A farmer must be able to lift a broken-down barn robot with a yard loader, or tow it out of the alley. Four eyes on the body's side walls serve for both.

- Fixed to the wall's flat outer face; the hole's centre is 34 mm out from it, and this is the datum.
- Takes a shackle with a pin of up to 25 mm.
- Lifting: 4,000 N upward on one eye, since the robot weighs about 650 kg and may hang on two opposite eyes.
- Towing: 1,000 N along the wall.
- Room: the shut lid is 62 mm above the hole's centre, and its skirt 75 mm further out than the centre. The skirt hangs down to 33 mm below the centre. Under the front two eyes, the blade's top plates lie 65 mm below the centre. In line with the hole stand the lid's front rest, 64 mm ahead of the front eyes, and the lid's hinges, some 130 mm behind the rear ones.
- Wet manure; used rarely, 480 a year.

Lifting is the heavy load, so the plate stands on edge to it: upright, square to the wall, cut by laser from 12 mm S235. Its root is 66 mm high. 4,000 N at 34 mm gives 136 N m there, about 16 MPa.

Towing pulls across the plate's thin direction. It also pulls along the shackle's pin, so the bow can't turn into line, and with the largest shackle the pull may act some 85 mm further out than the hole's centre. 1,000 N at 120 mm gives 120 N m, about 76 MPa at the root. That is a third of the yield strength of S235, so 12 mm is enough for that as well.

The hole is 26 mm, with 15 mm of metal outside it and about 17 mm above. The outer corners are rounded to 24 mm, so that a sling or a shackle's bow swings round without catching, and the edges are tumbled. The eye ends 62 mm from the wall, well inside the lid's skirt. The shut lid thus covers the eyes, and a sling led round it would pull on the skirt's edge. The lid must be open for every lift, and also for a tow by the front two eyes, where only 32 mm is left between the skirt and the blade's top plate. Nor can a tow rope run straight from the hole along the wall: from the front eyes it must lead over the lid's front rest, with the shackle's bow turned up, and from the rear ones under the lid's hinges.

The part in build123d (millimetres):

```python
"""Lifting eye. The wall's face is x = 0, and the hole's centre is at (34, 0); x points out from the wall, and y up."""

from build123d import *

CUT = Mode.SUBTRACT
LIFTING_T = 12


def outline(points, plane=Plane.XY):
    """A polygon; a third number rounds that corner."""
    with BuildSketch(plane) as sketch:
        corners = [p[:2] for p in points]
        turn = sum(a[0] * b[1] - a[1] * b[0] for a, b in zip(corners, corners[1:] + corners[:1]))
        Polygon(*(corners if turn > 0 else corners[::-1]), align=None)
        for p in points:
            if len(p) == 3:
                fillet(sketch.vertices().sort_by_distance((p[0], p[1], 0))[0], p[2])
    return sketch.sketch


def circles(d, spots=((0, 0),), plane=Plane.XY):
    with BuildSketch(plane) as sketch:
        with Locations(*spots):
            Circle(d / 2)
    return sketch.sketch


def pierce(sketch):
    """Cuts a sketch through all."""
    extrude(sketch, 2000, both=True, mode=CUT)


with BuildPart() as part:
    extrude(outline([(0, -34), (62, -28, 24), (62, 28, 24), (0, 32)]), LIFTING_T / 2, both=True)
    pierce(circles(26, [(34, 0)]))

result = part.part
```
